This is the body of a 130 mm self-centring chuck for a CNC rotary axis, 800 a year, in chips and coolant. From its back face, it seats on a 100 mm spigot 3 mm high with three M8 screws on 115 mm, 15 mm deep; a 97.4 mm spiral ring with a 46 mm bore turns inside it, up to 47.35 mm; two key-driven pinions lie at 22.5 mm, opposite each other, with 27.95 mm journals ending 63.5 mm from the axis and 11.95 mm stubs starting at 15.5 mm, each kept in by a pin beside it; and a 4 mm cover closes the back from 3.5 mm. Four numbered jaws, 16.97 mm wide, slide radially, at right angles to each other and 45° from the pinions, with side grooves 8.53 mm high centred at 55.75 mm and a 9 mm web, and each grips with 6 kN; 20 mm bar passes through, and the ring's bore needs oil from the front.

The body is a cup with a hub in its middle, so casting saves most of the chips. GJL-300 slides well against greased steel. Hub, recess and back are finished in one chucking, which ties the jaws' centre to the spigot.

The cup is 98 mm wide inside, round a hub of 45.97 mm: the ring turns with 0.03 mm of play. The rim is 16 mm thick and carries the pinions' 28 mm journals. Their stubs run 7.5 mm deep in the hub, so each pinion is held on both sides of its teeth.

Each guide is 17 mm wide, with two ribs 8.5 mm high and 3.5 mm deep that stop the jaw from tipping. I estimate 70 to 110 MPa in them at full grip, still to be tested. The guides run out through the rim for the cutter and for changing jaws.

The bore is 30 mm. A ball oiler's hole in the face leads to the hub, and one to four dots number the guides.

CAD program (FreeCAD, mm):

```python
"""Chuck body."""

import FreeCAD as App
import Part
from FreeCAD import Vector
from math import cos, radians, sin, tan

RECESS_D = 100
RECESS_DEPTH = 3.5
CHUCK_PCD = 115
CHUCK_TAP = 18
CHUCK_SCREWS = (90, 210, 330)
CHUCK_D = 130
CHUCK_L = 63
CHUCK_BORE = 30
CAVITY_D, CEILING_Z, HUB_D, HUB_Z = 98, 47.4, 46, 7.5
GUIDE_W, GUIDE_Z, RIB_GAP, RIB_Z, RIB_T = 17, 43, 10, 51.5, 8.5
JAW_ANGLES, PINION_ANGLES = (45, 135, 225, 315), (0, 180)
CLOSE_PLAY = 0.03
OILER_R = 25
OILER_D = 6
OILER_L = 6
OIL_WAY = 3
MARK_D = 2
MARK_PITCH = 3
GUIDE_MARK = (54, 12.5)
COVER_PCD = 38
COVER_TAP = 7.5
PIN_AT = (55, 12.5)
PIN_L = 28
PIN_HEAD_D = 8
PIN_THREAD_L = 8
PIN_Z = 3.5
PIN_HOLE, PIN_TAP = PIN_Z + PIN_L + 1, PIN_Z + PIN_THREAD_L + 2
PINION_Z = 22.5
PINION_D = 28
PINION_MOUTH = 30.5
STUB_D = 12
HEEL = 43

ORIGIN, X, Y, Z = Vector(0, 0, 0), Vector(1, 0, 0), Vector(0, 1, 0), Vector(0, 0, 1)


def polar(r, angle):
    return Vector(r * cos(radians(angle)), r * sin(radians(angle)), 0)


def turned(profile):
    """A solid of revolution about z from (diameter, z)."""
    points = [Vector(d / 2, 0, z) for d, z in profile]
    face = Part.Face(Part.makePolygon(points + points[:1]))
    return face.revolve(ORIGIN, Z, 360)


def drilled(d, depth, tap=0, tap_depth=0):
    """The room of a blind hole with its drill point, from z = 0 along +z."""
    mouth = [(tap, 0), (tap, tap_depth), (d, tap_depth)] if tap else [(d, 0)]
    return turned([(0, 0), *mouth, (d, depth), (0, depth + d / 2 * tan(radians(20)))])


PIN_PLACES = [App.Rotation(Z, a).multVec(Vector(*PIN_AT, 0)) for a in PINION_ANGLES]
COVER_SCREWS = [polar(COVER_PCD / 2, a) for a in CHUCK_SCREWS]
BODY_OUTSIDE = [(CHUCK_D - 1.6, 0), (CHUCK_D, 0.8), (CHUCK_D, CHUCK_L - 1), (CHUCK_D - 2, CHUCK_L)]
HUB = HUB_D - CLOSE_PLAY


def dots(number, angle):
    """The row of dots that numbers a jaw's guide, on the front face."""
    x, y = GUIDE_MARK
    row = [Vector(x + MARK_PITCH * (k - (number - 1) / 2), y, CHUCK_L) for k in range(number)]
    return [App.Rotation(Z, angle).multVec(at) for at in row]


GUIDE_DOTS = [at for k, a in enumerate(JAW_ANGLES) for at in dots(k + 1, a)]
DOT = [(0, 0), (MARK_D, 0), (0, -MARK_D / 2)]

body = turned(BODY_OUTSIDE + [(CHUCK_BORE, CHUCK_L), (CHUCK_BORE, HUB_Z), (HUB, HUB_Z), (HUB, CEILING_Z), (CAVITY_D, CEILING_Z),
                              (CAVITY_D, RECESS_DEPTH), (RECESS_D, RECESS_DEPTH), (RECESS_D, 0.4), (RECESS_D + 0.8, 0)])

# jaw guides, each with two ribs
guide_l = CHUCK_D / 2 + 1
guide = Part.makeBox(guide_l, GUIDE_W, CHUCK_L, Vector(0, -GUIDE_W / 2, GUIDE_Z))
for y in (-GUIDE_W / 2, RIB_GAP / 2):
    guide = guide.cut(Part.makeBox(guide_l, (GUIDE_W - RIB_GAP) / 2, RIB_T, Vector(0, y, RIB_Z)))
for angle in JAW_ANGLES:
    body = body.cut(guide.rotated(ORIGIN, Z, angle))

# pinion rooms, with the 45 degree mouth carried on 1 mm past the outside
pinion = turned([(0, 0), (STUB_D, 0), (STUB_D, HEEL), (PINION_D, HEEL),
                 (PINION_D, CHUCK_D / 2 - (PINION_MOUTH - PINION_D) / 2),
                 (PINION_MOUTH + 2, CHUCK_D / 2 + 1), (0, CHUCK_D / 2 + 1)])
pinion = pinion.rotated(ORIGIN, Y, 90).translated(Vector(0, 0, PINION_Z))
for angle in PINION_ANGLES:
    body = body.cut(pinion.rotated(ORIGIN, Z, angle))

for angle in CHUCK_SCREWS:
    body = body.cut(drilled(6.8, CHUCK_TAP + 4, 8, CHUCK_TAP).translated(polar(CHUCK_PCD / 2, angle)))

for at in PIN_PLACES:
    body = body.cut(drilled(5, PIN_HOLE, 6, PIN_TAP).translated(at))
    body = body.cut(Part.makeCylinder(PIN_HEAD_D / 2 + 0.5, 2 * PIN_Z, at - Vector(0, 0, PIN_Z)))

for at in COVER_SCREWS:
    body = body.cut(drilled(2.5, COVER_TAP + 2, 3, COVER_TAP).translated(at + Vector(0, 0, HUB_Z)))

for hole in (drilled(OILER_D, OILER_L + 1), drilled(OIL_WAY, CHUCK_L - CEILING_Z + 1)):
    body = body.cut(hole.rotated(ORIGIN, X, 180).translated(Vector(OILER_R, 0, CHUCK_L)))

for at in GUIDE_DOTS:
    body = body.cut(turned(DOT).translated(at))

result = body.removeSplitter()
Part.show(result)
```
